- Covers a green LED strip behind a long slot in a vehicle's end face, and spreads its light evenly.
- The slot is 1,040 × 18 mm in 4 mm painted steel.
- Behind the sheet, a channel holds the part from the back. It has a groove 26.6 mm wide and 2 mm deep, open to the sheet.
- The LEDs lie 7 mm behind the sheet's inner face.
- It may stand up to 2 mm proud of the outer face.
- Indoors, 10 to 40 °C, fitted at about 20 °C. No load beyond wiping.
- Number needed: 40 a year.

The section is the same over the whole metre, so this is an extruded acrylic profile sawn to length. About 42 m a year comes from one simple die.

The section is a T. Its flange, 26 × 2 mm, fills the channel's groove and is trapped behind the sheet, so the front needs no screws. Its rib is 17.4 mm wide, which leaves 0.3 mm at each side of the slot. It stands 1 mm proud, so dirt doesn't collect in a ledge. The back stays 5 mm from the LEDs, which gives their light some room to spread.

Acrylic grows more than steel, by about 0.06 mm per metre and degree. From 20 to 40 °C that makes 1.2 mm, so the part is 1,038 mm long, with 2 mm of play in the slot.

The part in FreeCAD (millimetres):

```python
"""Diffuser."""

import FreeCAD as App
import Part
from FreeCAD import Vector

HOOD_T = 4
LIGHT_L = 1040
LIGHT_H = 18
DIFFUSER_FLANGE, DIFFUSER_T = 26, 2


def mirrored(half):
    """An outline that is symmetric about X = 0, from its right half."""
    return [*half, *[(-x, y) for x, y in reversed(half)]]


DIFFUSER_SECTION = mirrored([(LIGHT_H / 2 - 0.3, -HOOD_T - 1), (LIGHT_H / 2 - 0.3, 0), (DIFFUSER_FLANGE / 2, 0), (DIFFUSER_FLANGE / 2, DIFFUSER_T)])
DIFFUSER_L = LIGHT_L - 2  # room to grow when warm

points = [Vector(-DIFFUSER_L / 2, x, y) for x, y in DIFFUSER_SECTION]
section = Part.Face(Part.makePolygon(points + points[:1]))
diffuser = section.extrude(Vector(DIFFUSER_L, 0, 0))

result = diffuser
Part.show(result)
```
